Before pumping, the user of a 3 t jack turns this piece up by hand until it touches the car; then it carries 29.4 kN. It runs in a Tr18 x 4 nut, 20 mm long, at the top of a hollow ram. Taking the ram's top face as datum, the bore below the nut is 18.5 mm wide and free down to 107 mm. The piece must rise at least 45 mm and not turn back under load. A 16 mm stop washer, held by an M8 x 12 screw, goes on its lower end. Its head fits a steel jacking pad with a recess 24 mm across and 5 mm deep, and may add 10 mm to the jack's height. Wet and dirty surroundings, 50,000 a year.

Head and shank are one piece of C45. Heading forms the 21 mm saddle from thinner bar, which at this volume saves turning about a quarter of a 21 mm bar into chips. The thread is cut afterwards, and the piece is hardened and tempered.

- The shank is 73 mm long: 20 mm stays in the nut and 53 mm is travel.
- The weakest full section is the 13.4 mm relief under the head: 29,400 N / 141 mm² = 208 MPa.
- A 4 mm lead on a 16 mm mean diameter climbs at 4.5°, shallow enough for friction to hold it.
- The tail is drilled 16 mm deep and tapped M8. At full travel that hole is still inside the nut, so the part standing free is solid.
- The saddle is 8 mm high, deeper than the recess. Two crossed grooves, 1.4 mm deep, give it grip on the pad.

CAD program (CadQuery, mm):

```python
"""Extension screw."""

from math import radians, tan
import cadquery as cq

POINT = 140  # drill point
NUT_L = 20
SADDLE_D = 21
SADDLE_H = 8
SADDLE_EDGES = (0.5, 2)
GROOVE_R = 3
GROOVE_DEPTH = 1.4
SCREW_D = 18
LEAD = 4
SCREW_ROOT = 13.5
FLANK = 15
SCREW_TIP = 1.4
SCREW_TRAVEL, SCREW_RELIEF, RELIEF_R = 53, 6, 1
STOP_D = 8
STOP_PITCH = 1.25
STOP_TAP = 13
STOP_DRILL = 16
SCREW_L = NUT_L + SCREW_TRAVEL


def cone(d):
    """Length of a drill's point."""
    return d / 2 / tan(radians(POINT / 2))


def thread_groove(r_bottom, r_mouth, tip, z_from, z_to):
    """Turns of a right-handed trapezoidal groove that crosses +x at z_from and at every lead above it."""
    mouth = tip + 2 * abs(r_mouth - r_bottom) * tan(radians(FLANK))
    path = cq.Wire.makeHelix(LEAD, LEAD, r_bottom)
    turn = (
        cq.Workplane("XZ")
        .polyline([(r_bottom, -tip / 2), (r_mouth, -mouth / 2), (r_mouth, mouth / 2), (r_bottom, tip / 2)])
        .close()
        .sweep(path, isFrenet=True)
    )
    return [turn.translate((0, 0, z)) for z in range(z_from, z_to, LEAD)]


r, root = SCREW_D / 2, SCREW_ROOT / 2 - 0.05
saddle_r = SADDLE_D / 2
lower, upper = SADDLE_EDGES
screw = (
    cq.Workplane("XZ")
    .moveTo(0, -SCREW_L)
    .lineTo(root, -SCREW_L)
    .lineTo(root, 2 - SCREW_L)
    .lineTo(r, 2 - SCREW_L)
    .lineTo(r, -SCREW_RELIEF)
    .lineTo(root, -SCREW_RELIEF)
    .lineTo(root, -RELIEF_R)
    .tangentArcPoint((root + RELIEF_R, 0), relative=False)
    .lineTo(saddle_r - lower, 0)
    .tangentArcPoint((saddle_r, lower), relative=False)
    .lineTo(saddle_r, SADDLE_H - upper)
    .tangentArcPoint((saddle_r - upper, SADDLE_H), relative=False)
    .lineTo(0, SADDLE_H)
    .close()
    .revolve(360, (0, 0, 0), (0, 1, 0))
)

# tapped hole for the stop, from the lower end
drill_d = STOP_D - STOP_PITCH
stop_hole = (
    cq.Workplane("XZ", origin=(0, 0, -SCREW_L))
    .polyline([
        (0, 0),
        (STOP_D / 2, 0),
        (STOP_D / 2, STOP_TAP),
        (drill_d / 2, STOP_TAP),
        (drill_d / 2, STOP_DRILL),
        (0, STOP_DRILL + cone(drill_d)),
    ])
    .close()
    .revolve(360, (0, 0, 0), (0, 1, 0))
)
screw = screw.cut(stop_hole)

for turn in thread_groove(SCREW_ROOT / 2, r + 0.2, SCREW_TIP, LEAD // 2 - 19 * LEAD, -SCREW_RELIEF + 1):
    screw = screw.cut(turn)

# crossed grooves in the saddle
for plane in ("XZ", "YZ"):
    groove = (
        cq.Workplane(plane, origin=(0, 0, SADDLE_H + GROOVE_R - GROOVE_DEPTH))
        .circle(GROOVE_R)
        .extrude(SADDLE_D / 2 + 1, both=True)
    )
    screw = screw.cut(groove)

result = screw
```
